A sander's table stands on lifting screws. Each pair rests on a shelf, a steel plate 743.6 × 116 × 12.7 mm welded between two posts. Two of these parts stiffen each shelf from below.

Datum: centre of the shelf's underside; x along it, y across.

- Load: 2,250 N down at x = ±288. The shelf should give only hundredths of a millimetre.
- Post faces at x = ±371.8, from y = -70 to 31.6 on the front shelf.
- Sprockets of 92 mm diameter turn under the shelf on y = 0.
- A chain 12 mm wide and 15 mm high runs 25 mm below the datum. It leaves the shelf on one side, along y at x = ±331.
- At the front shelf two more runs leave on that side, slanting, at x = 96 and 218.
- The front shelf's sprocket at x = 45 is the chain's tensioner. To tighten, it slides up to 20 mm from y = 0 toward the other side. With the chain round it, it is 97 mm across.
- One pattern for all positions.
- 600 a year.

Even with rigid ends, the bare plate would give Fa³(2L − 3a)/6EIL = 0.09 mm under the screws. It needs depth, so I hang a wall under each long edge and make the shelf a channel 88 mm deep.

Each wall is 4.76 mm S235, laser-cut and folded into a shallow U, 75 mm high. The long face stands 57 mm from the centre line, which leaves the 92 mm sprockets room to turn between two walls. The folded ends lie against the posts, where two aprons meet and are welded all round.

The chain needs openings. Two notches 22 mm wide at x = ±331 and one 350 mm wide, from x = -90 to 260, are cut 42 mm down from the top edge, leaving 33 mm of wall below. Only the front shelf's two aprons need the wide notch, one for the slanting runs and one for the tensioner. The others lose some stiffness for the sake of a single pattern.

The tensioner sets the width of that notch. The wall's inner face is 52.2 mm from the centre line and the chain on the tensioner reaches 48.5 mm, so it would strike a whole wall after less than 4 of its 20 mm. On that side the apron is turned round, and a notch of 250 mm, enough for the slanting runs, would end at x = 8, short of the tensioner. At full travel the chain crosses the wall's inner face at x = -227 and 81; the turned notch runs from -260 to 90 and clears it. Reckoned with the notched section throughout and hinged ends, the channel still gives only about 0.02 mm under the screws.

The part in build123d (millimetres):

```python
"""Shelf apron. Two of these make a deep channel of each shelf. Their ends meet on the posts and are welded all round; the chain passes through the notches."""

import math
from build123d import *

PLATE_5 = 4.76
T2 = 50.8
T6 = 152.4
SIDES = (-1, 1)
HALF = 575
SILL_X = HALF - T2 - T6
WHEEL_X = 187
JACK_X = 288
SHELF_W, APRON_H, CHAIN_NOTCH = 116, 75, 42
CHAIN_PITCH = 12.7
TEETH = 21
SPROCKET_R = CHAIN_PITCH / 2 / math.sin(math.pi / TEETH)
LIFT_BOX_XY = (WHEEL_X - 40, 315)
CUT = Mode.SUBTRACT


def start(axis, span):
    """The sketch plane from which a feature runs over its span."""
    return {"X": Plane.YZ.offset(min(span)), "Y": Plane.XZ.offset(-max(span)), "Z": Plane.XY.offset(min(span))}[axis]


def about(half, middle=0):
    return middle - half, middle + half


def outline(corners):
    """A face from corners (u, v), or (u, v, radius) where rounded."""
    points, stops, edges = [Vector(*c[:2]) for c in corners], [], []
    for k, (corner, p) in enumerate(zip(corners, points)):
        if len(corner) == 2:
            stops.append((p, p))
            continue
        a, b = (points[k - 1] - p).normalized(), (points[(k + 1) % len(points)] - p).normalized()
        half, radius = math.acos(a.dot(b)) / 2, corner[2]
        stops.append((p + a * (radius / math.tan(half)), p + b * (radius / math.tan(half))))
        edges.append(Edge.make_three_point_arc(stops[-1][0], p + (a + b).normalized() * (radius / math.sin(half) - radius), stops[-1][1]))
    edges += [Edge.make_line(p[1], q[0]) for p, q in zip(stops, stops[1:] + stops[:1]) if (p[1] - q[0]).length > 1e-6]
    return Face(Wire.combine(edges)[0])


def pad(axis, face, span, mode=Mode.ADD):
    plane = start(axis, span)
    extrude(plane * face, amount=abs(span[1] - span[0]), dir=plane.z_dir, mode=mode)


def prism(axis, corners, span, mode=Mode.ADD):
    pad(axis, outline(corners), span, mode)


def pads(axis, width, height, radius, span, places=((0, 0),), mode=Mode.ADD):
    """Rectangles with rounded corners; a radius of half the width or height gives slots."""
    with BuildSketch(start(axis, span)) as sketch:
        with Locations(*places):
            if 2 * radius == min(width, height):
                SlotOverall(max(width, height), 2 * radius, rotation=0 if width > height else 90)
            elif radius:
                RectangleRounded(width, height, radius)
            else:
                Rectangle(width, height)
    extrude(sketch.sketch, amount=abs(span[1] - span[0]), mode=mode)


def folded(axis, line, thickness, span, radius=None):
    """Sheet bent along a line of corners. The metal lies left of the line; the inner radius is one thickness unless given."""
    points, near, far, radius = [Vector(*p) for p in line], [], [], radius or thickness
    ways = [(q - p).normalized() for p, q in zip(points, points[1:])]
    for p, a, b in zip(points, ways[:1] + ways, ways + ways[-1:]):
        q = p + Vector(-(a + b).Y, (a + b).X) * (thickness / (1 + a.dot(b)))
        turn = a.cross(b).Z
        radii = [(), ()] if abs(turn) < 1e-9 else [(radius + thickness,), (radius,)][:: 1 if turn > 0 else -1]
        near.append((p.X, p.Y, *radii[0]))
        far.append((q.X, q.Y, *radii[1]))
    prism(axis, near + far[::-1], span)


far = SHELF_W / 2 - 1
with BuildPart() as part:
    folded("Z", [(SILL_X, 0), (SILL_X, far), (-SILL_X, far), (-SILL_X, 0)], PLATE_5, (-APRON_H, 0))
    pads("Y", 22, 2 * CHAIN_NOTCH, 5, about(10, far), [(s * round(JACK_X + SPROCKET_R), 0) for s in SIDES], CUT)
    pads("Y", 350, 2 * CHAIN_NOTCH, 5, about(10, far), [(LIFT_BOX_XY[0] - 62, 0)], CUT)  # for the slanting runs and, turned round, the tensioner's travel

result = part.part
```
